Inside a robot's hull, this piece holds the left drive motor. Take the motor's shaft where it leaves the gearbox as datum, x outward, y rearward, z up. The gearbox lies inboard and reaches 71.5 mm down; it has a 20 mm shaft and four M8 threads at y ±36, z −42 and 30. The hull's floor is at z −80, with M6 screws from below at x −62 and −22, y −184, −74 and 36. A chain runs forward at x 19, from a sprocket on the shaft, with a 53 mm pitch circle and a 37 mm hub that starts at x 1, to one at y −230, round which it reaches y −289. Its upper or its lower run pulls with up to 3 kN; fingers and loose wires must be kept off the whole chain from above. Two rubber mounts of an electronics tray, with M4 studs, stand at x 28, y −184 and 16, z 61. One is needed per robot, 40 a year.

The motor needs an upright wall, a foot on the floor and a roof over the chain. One Z-shaped folding gives all three, from 4 mm 5052 sheet, 250 mm long, with 6 mm inside radii.

The foot runs inward under the gearbox, and the top flange runs outward to x 40, over the chain, where it also carries the tray. The flange ends at y −199, which leaves the chain's last 90 mm open from above. A flange over the whole chain would make the bracket 346 mm long, too long to go straight down through the hull's 330 mm hatch. So a separate cover is asked of the hull's designer, and the flange has two more M4 threads for it, at x 25, y −150 and −165. The cover is to be of 3 mm 5052 sheet, from x 4 to 40 and from y −142 to −295, with an 18 mm hole round the front rubber mount; at 2 mm, some 30 N on its tip would bend it for good. It goes on when the chain is closed, before the tray, and the motor mustn't run without it.

The plain lower bend would be in the gearbox's way: its inside radius starts at z −70, and the gearbox's square lower edge would overlap it by 0.19 mm. So a shallow recess is milled after bending, from z −72 to −56 and from y −50 to the rear edge, where a 14 mm cutter reaches it over the foot. It lies 0.2 mm below the wall's inner face, so that nothing stands proud, and takes off 0.54 mm at most. The gearbox bears on the wall above it.

The chain's 3 kN acts up to 107 mm above the floor, when the upper run pulls, and tips the bracket with 320 N m. The foot's outer screw rows are 220 mm apart, so a row takes about 1.5 kN. The wall stands outside both screws of a row, so the nearer one can take 1.6 times that, 2.4 kN; an M6 screw of A2-70 yields at 9 kN.

The foot's holes are 8.7 mm, for M6 clinch nuts, as the screws come from below. The M4 threads for tray and cover are cut in the flange itself. The shaft's hole is 40.4 mm. A 100 × 70 mm window lightens the wall ahead of the gearbox.

The model, in FreeCAD:

```python
"""Left motor bracket."""

import math
import FreeCAD as App
import Part
from FreeCAD import Vector

X, Z = Vector(1, 0, 0), Vector(0, 0, 1)
SIDES = (-1, 1)
CLEAR = {3: 3.4, 4: 4.5, 5: 5.5, 6: 6.6, 8: 9, 10: 11}
TYRE_D = 390
AXLE_Z = TYRE_D / 2
AXLE_PITCH = 431  # from one wheel axle to the next
MOTOR_CENTRES = 230.3
FLOOR_Z = 120
HULL_T = 5
HULL_R = 6
CLINCH_HOLE = {4: 5.4, 5: 6.4, 6: 8.7, 8: 10.5}
MOTOR_X, MOTOR_Z, BRACKET_T, BRACKET_TOP = 80, 205, 4, 266
MOTOR_Y = -AXLE_PITCH + math.sqrt(MOTOR_CENTRES**2 - (MOTOR_Z - AXLE_Z) ** 2)
MOTOR_SCREWS = [(s * 36, z) for s in SIDES for z in (-42, 30)]
BRACKET_Y, BRACKET_FEET = (-400, -150), [(x, y) for y in (-385, -275, -165) for x in (18, 58)]
TRAY_MOUNTS = [(s * 108, y) for s in SIDES for y in (-385, -185)]
COVER_SCREWS = [(25, -150), (25, -165)]  # from the motor's shaft; they hold the cover over the chain's front end


def round_bends(shape, corners, radius):
    """Rounds the edges along y that pass through corners (x, z)."""
    edges = [
        e for e in shape.Edges
        if any(math.hypot(e.CenterOfMass.x - x, e.CenterOfMass.z - z) < 1e-4 for x, z in corners)
    ]
    return shape.makeFillet(radius, edges)


def block(xs, ys, zs, radius):
    """A box between limits, with its edges along x rounded."""
    (x0, x1), (y0, y1), (z0, z1) = xs, ys, zs
    box = Part.makeBox(x1 - x0, y1 - y0, z1 - z0, Vector(x0, y0, z0))
    edges = [e for e in box.Edges if e.BoundBox.XLength > (x1 - x0) / 2]
    return box.makeFillet(radius, edges)


def drill(shape, d, spots, way, depth):
    return shape.cut([Part.makeCylinder(d / 2, depth, Vector(*spot), way) for spot in spots])


low, high = FLOOR_Z + HULL_T - MOTOR_Z, BRACKET_TOP - BRACKET_T - MOTOR_Z

# The section of the bent sheet
section = [
    (6 - MOTOR_X, low),
    (BRACKET_T, low),
    (BRACKET_T, high),
    (40, high),
    (40, high + BRACKET_T),
    (0, high + BRACKET_T),
    (0, low + BRACKET_T),
    (6 - MOTOR_X, low + BRACKET_T),
]
points = [Vector(x, BRACKET_Y[0] - MOTOR_Y, z) for x, z in section]
bracket = Part.Face(Part.makePolygon(points + points[:1])).extrude(Vector(0, BRACKET_Y[1] - BRACKET_Y[0], 0))
bracket = round_bends(bracket, [(BRACKET_T, low), (0, high + BRACKET_T)], HULL_R + BRACKET_T)
bracket = round_bends(bracket, [(0, low + BRACKET_T), (BRACKET_T, high)], HULL_R)

bracket = drill(bracket, 40.4, [(0, 0, 0)], X, BRACKET_T)
bracket = drill(bracket, CLEAR[8], [(0, y, z) for y, z in MOTOR_SCREWS], X, BRACKET_T)
bracket = bracket.cut(block((0, BRACKET_T), (-170, -70), (-45, 25), 15))
bracket = drill(bracket, CLINCH_HOLE[6], [(x - MOTOR_X, y - MOTOR_Y, low) for x, y in BRACKET_FEET], Z, BRACKET_T)
bracket = drill(bracket, 4, [(x - MOTOR_X, y - MOTOR_Y, high) for x, y in TRAY_MOUNTS if x > 0], Z, BRACKET_T)
bracket = drill(bracket, 4, [(x, y, high) for x, y in COVER_SCREWS], Z, BRACKET_T)
bracket = bracket.cut(block((-1, 0.2), (-50, 60), (-72, -56), 7))  # milled after bending, to clear the gearbox's lower edge

result = bracket
Part.show(result)
```
